- Closes one end of a servo motor's rotor and gives a place to correct its balance, up to 3000 rpm.
- Shaft: a press seat of 36.06 mm, on which the ring needs no other hold.
- Core: laminated steel, 62 mm across. The magnets on it reach a diameter of 69 and the tape round them 69.6.
- The magnets' ends face the ring. It must not short-circuit their flux, and should stop them if the glue fails.
- Two 4 mm assembly rods pass through, opposite each other on a 52 mm circle.
- Balancing is by putty, added anywhere round the rotor.
- Stator bore: 71 mm.
- Length along the shaft: 4 mm at most.
- 40,000 a year, two on each rotor.

Steel against the magnets' ends would bridge north to south, so the ring is brass. It is simple enough to pierce and blank from 3 mm sheet in one stroke; only the bore is then turned, because it has to grip.

That bore is 36 mm, 0.06 mm under the shaft's seat, with a 0.5 mm chamfer on one side to start it straight. The outside is 68 mm. It covers the magnets almost to their crowns, so they cannot slide out endways, yet stays inside the tape's 69.6 mm and 1.5 mm off the stator's bore.

Ten 5 mm holes lie on the 52 mm circle. Any opposite pair passes the rods with 0.5 mm of play all round. Once the rods are out, all ten take putty, one every 36 degrees, with about 59 mm³ of room each in the ring, where it cannot be flung outward.

CAD program (CadQuery, mm):

```python
"""Balance ring."""

import cadquery as cq

LEAD_IN = 0.5
POLES = 10
CORE_ID = 36
BALANCE_OD, BALANCE_T, BALANCE_PCD, BALANCE_HOLE = 68, 3, 52, 5

result = (
    cq.Workplane("XY")
    .circle(BALANCE_OD / 2)
    .circle(CORE_ID / 2)
    .extrude(BALANCE_T)
    .faces("<Z")
    .edges("%CIRCLE")
    .edges(cq.selectors.RadiusNthSelector(0))
    .chamfer(LEAD_IN)
    .cut(
        cq.Workplane("XY")
        .polarArray(BALANCE_PCD / 2, 0, 360, POLES)
        .circle(BALANCE_HOLE / 2)  # pass the stacking rods, and take the balancing putty
        .extrude(BALANCE_T)
    )
)
```
